Design the screw of a hand press: an arm turns it, and its tip pushes a ram that doesn't turn. Heights are from the tip.

- Nut: bronze, six-start right-hand trapezoidal thread, pitch 7 mm, 30 degree profile, 15 mm bore, 18.5 mm root. It spans 15 to 50 mm with the press open, 50 to 85 mm closed.
- Ram: the tip turns on a hard pad in a greased 13 mm pocket, which reaches up to 10 mm. A rubber ring of 12.6 mm bore follows, up to 15 mm.
- Two 3 mm dowels cross the pocket at 5.5 mm, with 7 mm between them. They tie the ram to the spindle on the up stroke.
- Arm: hub 16 mm high with a 12 mm square hole, underside at 98 mm. An M6 cap, tapped 11 mm deep, clamps it from above.
- Loads at the peak: 8 kN down, 76 N m.
- Yearly need: 2,000.

The spindle carries thrust and torque together, so it is 42CrMo4 steel, turned from bar with each start cut in turn. The thread is 18 mm outside and 14.5 mm at the root. Above it a 13.5 mm neck, thinner than the root, lets the tool run out. The square sees 76,000 / (0.208 × 11.9³) = 217 MPa in torsion.

The 12 mm tip is induction hardened and ground. It bears on an 8 mm face, which keeps friction close to the axis; a centre hole in it holds grease. A groove 3.6 mm wide takes the dowels with 0.6 mm of axial play, so they never carry the thrust. Its 6.2 mm core sees 8000 / 30.2 = 265 MPa in compression.

An 18 mm collar supports the hub. The 11.9 mm square is 15 mm long, 1 mm less than the hub, so the cap clamps the hub and not the square. An M6 stud tops it.

The part in CadQuery (millimetres):

```python
"""Spindle."""

import cadquery as cq
from math import cos, radians, sin, tan

SCREW_D, ROOT_D, PITCH, STARTS, FLANK = 18, 14.5, 7, 6, 30
LEAD = PITCH * STARTS
SCREW_GAP = 3
TIP_D, TIP_L, TIP_FACE_D, TIP_RELIEF, CENTRE_D = 12, 15.5, 8, 0.5, 3  # the centre hole holds the thrust face's grease
GROOVE_D, GROOVE_W, GROOVE_Z, GROOVE_R = 6.2, 3.6, 5.5, 1
THREAD_TOP, NECK_D, NECK_TOP, COLLAR_Z, SHOULDER_Z = 79.5, 13.5, 86.5, 91, 98
COLLAR = [(NECK_D / 2, THREAD_TOP), (NECK_D / 2, NECK_TOP - 1), (7.5, NECK_TOP + 1, -3), (SCREW_D / 2, COLLAR_Z + 1, 8), (SCREW_D / 2, SHOULDER_Z)]
SQUARE, SQUARE_PLAY, SQUARE_D, SQUARE_L = 12, 0.1, 16, 15
STUD_M, STUD_L, STUD_RELIEF_D, STUD_RELIEF_L, STUD_CHAMFER = 6, 10, 4.6, 2, 0.7


def outline(points):
    """A closed wire through points (u, v) or (u, v, radius of the arc that leads there, + anticlockwise)."""
    wire = cq.Workplane("XZ").moveTo(*points[0])
    for p in points[1:]:
        if len(p) > 2:
            wire = wire.radiusArc(p[:2], -p[2])
        else:
            wire = wire.lineTo(*p)
    return wire.close()


def turned(points):
    """The solid that an outline (r, z) sweeps about z."""
    return outline(points).revolve(360, (0, 0), (0, 1))


def helical(inner_d, outer_d, width, start, length, middle):
    """A screw's body from z = start: its ridges are this wide at the crest, and one crosses +x at z = middle."""
    step, middle_d = 360 / STARTS, (inner_d + outer_d) / 2

    def half(d):
        return 180 * (width + (outer_d - d) * tan(radians(FLANK / 2))) / LEAD

    def at(d, angle):
        turn = radians(angle + 360 * (start - middle) / LEAD)
        return d / 2 * cos(turn), d / 2 * sin(turn)

    section = cq.Workplane("XY", origin=(0, 0, start)).moveTo(*at(inner_d, -half(inner_d)))
    for a in range(0, 360, 360 // STARTS):
        section = (
            section
            .threePointArc(at(middle_d, a - half(middle_d)), at(outer_d, a - half(outer_d)))
            .threePointArc(at(outer_d, a), at(outer_d, a + half(outer_d)))
            .threePointArc(at(middle_d, a + half(middle_d)), at(inner_d, a + half(inner_d)))
            .threePointArc(at(inner_d, a + step / 2), at(inner_d, a + step - half(inner_d)))
        )
    return section.close().twistExtrude(length, 360 * length / LEAD)


def make_stud(length):
    """An M6 stud on z = 0, with its relief and chamfer."""
    r, neck = STUD_M / 2, STUD_RELIEF_D / 2
    return turned([(0, 0), (neck, 0), (neck, STUD_RELIEF_L), (r, STUD_RELIEF_L), (r, length - STUD_CHAMFER), (r - STUD_CHAMFER, length), (0, length)])


crest = PITCH - SCREW_GAP - (SCREW_D - ROOT_D) * tan(radians(FLANK / 2))
spindle = helical(ROOT_D, SCREW_D, crest, TIP_L, THREAD_TOP - TIP_L, 0)
low, high, tip, neck = GROOVE_Z - GROOVE_W / 2, GROOVE_Z + GROOVE_W / 2, TIP_D / 2, GROOVE_D / 2
# the thread's lead-in, at 45 degrees from the tip
spindle = spindle.cut(turned([(tip - 1, TIP_L - 1), (SCREW_D, TIP_L - 1), (2 * tip, TIP_L + tip)]))
# tip with its centre hole, small thrust face and swivel groove
spindle = spindle.union(turned([
    (0, CENTRE_D / 2 / tan(radians(30))), (CENTRE_D / 2, 0), (TIP_FACE_D / 2, 0), (tip, TIP_RELIEF), (tip, low), (neck + GROOVE_R, low),
    (neck, low + GROOVE_R, -GROOVE_R), (neck, high - GROOVE_R), (neck + GROOVE_R, high, -GROOVE_R), (tip, high), (tip, TIP_L), (0, TIP_L)]))
# neck and collar
spindle = spindle.union(turned([(0, THREAD_TOP), *COLLAR, (0, SHOULDER_Z)]))
# drive square and stud
shoulder = cq.Workplane("XY", origin=(0, 0, SHOULDER_Z))
square = (
    shoulder.circle(SQUARE_D / 2).extrude(SQUARE_L)
    .intersect(shoulder.rect(SQUARE - SQUARE_PLAY, SQUARE - SQUARE_PLAY).extrude(SQUARE_L))
)
spindle = spindle.union(square)
spindle = spindle.union(make_stud(STUD_L).translate((0, 0, SHOULDER_Z + SQUARE_L)))

result = spindle
```
